Two push buttons on the back of a small speaker pass a finger's press to two switches inside, and should need 1.5 to 3 N. Measured from the point midway between the buttons on the inner face of the 2 mm back wall, the wall has 7.6 mm round holes at x ±6.1 and plain ABS pins, 1.6 across and 3.45 high, at x ±8, y 14.4. Each switch has a 2.6 x 0.9 plunger behind its hole, centred 0.4 above the hole's axis, with its face 1.35 in from the wall; it moves 0.3 at 1.6 N, and a circuit board's edge passes 1.8 in from the wall at y 1.2 to 2.2. The yearly need is 100,000 pairs of buttons.

One ABS moulding makes both buttons, their springs and their mounting. Each 7 mm cap hangs on an arm 2 wide and 1 thick, with 7.7 mm free between cap flange and bar. Moving the cap 0.45 mm takes about 0.3 N, so the finger feels 1.9 N with the switch.

That travel is a 0.15 mm gap, which keeps the switch unloaded at rest, plus the 0.3 mm stroke. The cap's flange moves in by about 0.4 mm where it passes the board, which leaves 0.4 free. An 8.4 mm flange keeps the cap from falling out through its hole.

The caps are hollow with 1.1 mm walls, which limits sink in their faces, and a 2 mm stem inside reaches the plunger. As drawn the stem is solid and nearly twice as thick as the face, so it can leave a sink mark in the middle of each cap. Before the mould is cut, the stem must become a cross of two ribs, 2 mm wide over all and 0.6 thick. One close hole and one slot fit the two pins, so a small error in pitch does not strain the bar. The pins are then headed over by heat.

CAD program (FreeCAD, mm):

```python
"""Button plate. Two hollow caps on spring arms, located by a close hole and a slot; z = 0 lies on the inside of the back wall, and z runs into the speaker.
x and y run from the speaker's middle, so the point midway between the buttons is at x -17.1, y -25.9."""

import math

import FreeCAD as App
import Part
from FreeCAD import Vector

WALL = 2
FIT = 0.1
ROW_Y = -25.9
BUTTON_X = (-11, -23.2)
CAP_D = 7
CAP_PROUD = 0.25
CAP_R = 0.4
LEAF, ARM_W, FLANGE_D, CAP_WALL, STEM_D = 1, 2, 8.4, 1.1, 2
BAR_Y, BAR_H = -11.5, 5
PIN_PITCH = 16
PIN_D = 1.6
PIN_SLOT = 2
BAR_X = sum(BUTTON_X) / 2
PINS = [(BAR_X + side * PIN_PITCH / 2, BAR_Y) for side in (-1, 1)]
SWITCH = (4.7, 1.65, 3.5)
PLUNGER_OUT = 1
STEM_GAP = 0.15
SWITCH_Z = 6.1
PLUNGER_Z = SWITCH_Z - SWITCH[2] / 2 - PLUNGER_OUT
TAPER = 1


def block(x, y, length, width):
    corner = Vector(x - length / 2, y - width / 2, 0)
    return Part.makeBox(length, width, LEAF, corner)


def disc(x, y, radius):
    return Part.makeCylinder(radius, LEAF, Vector(x, y, 0))


def tapered(x, y, z, radius, length):
    """Round post from z, narrowing along its length; a negative length runs down."""
    height = abs(length)
    end_radius = radius - height * math.tan(math.radians(TAPER))
    return Part.makeCone(
        radius, end_radius, height, Vector(x, y, z), Vector(0, 0, math.copysign(1, length))
    )


caps, face = [(x, ROW_Y) for x in BUTTON_X], -WALL - CAP_PROUD
arms = [(x, (ROW_Y + BAR_Y) / 2) for x in BUTTON_X]

leaf = block(BAR_X, BAR_Y, PIN_PITCH + BAR_H, BAR_H)
leaf = leaf.multiFuse(
    [block(x, y, ARM_W, BAR_Y - ROW_Y) for x, y in arms]
    + [disc(x, y, FLANGE_D / 2) for x, y in caps]
).removeSplitter()
corners = [
    e
    for e in leaf.Edges
    if abs(e.tangentAt(e.FirstParameter).z) > 0.99 and e.CenterOfMass.y > ROW_Y + 1
]
leaf = leaf.makeFillet(0.5, corners)

pin_r = (PIN_D + FIT) / 2
slot_half = PIN_SLOT / 2 - pin_r
hole = disc(*PINS[0], pin_r)
slot_x, slot_y = PINS[1]
slot = block(slot_x, slot_y, 2 * slot_half, 2 * pin_r).multiFuse(
    [disc(slot_x + side * slot_half, slot_y, pin_r) for side in (-1, 1)]
).removeSplitter()
leaf = leaf.cut(hole).cut(slot)

plate = leaf.multiFuse(
    [tapered(x, y, 0, CAP_D / 2, face) for x, y in caps]
).removeSplitter()
rims = [e for e in plate.Edges if abs(e.CenterOfMass.z - face) < 1e-4]
plate = plate.makeFillet(CAP_R, rims)

hollows = [
    tapered(x, y, LEAF, CAP_D / 2 - CAP_WALL, face + CAP_WALL - LEAF) for x, y in caps
]
stems = [
    tapered(
        x, y, face + CAP_WALL, STEM_D / 2, PLUNGER_Z - STEM_GAP + CAP_PROUD - CAP_WALL
    )
    for x, y in caps
]

for hollow in hollows:
    plate = plate.cut(hollow)

result = plate.multiFuse(stems).removeSplitter()
Part.show(result)
```
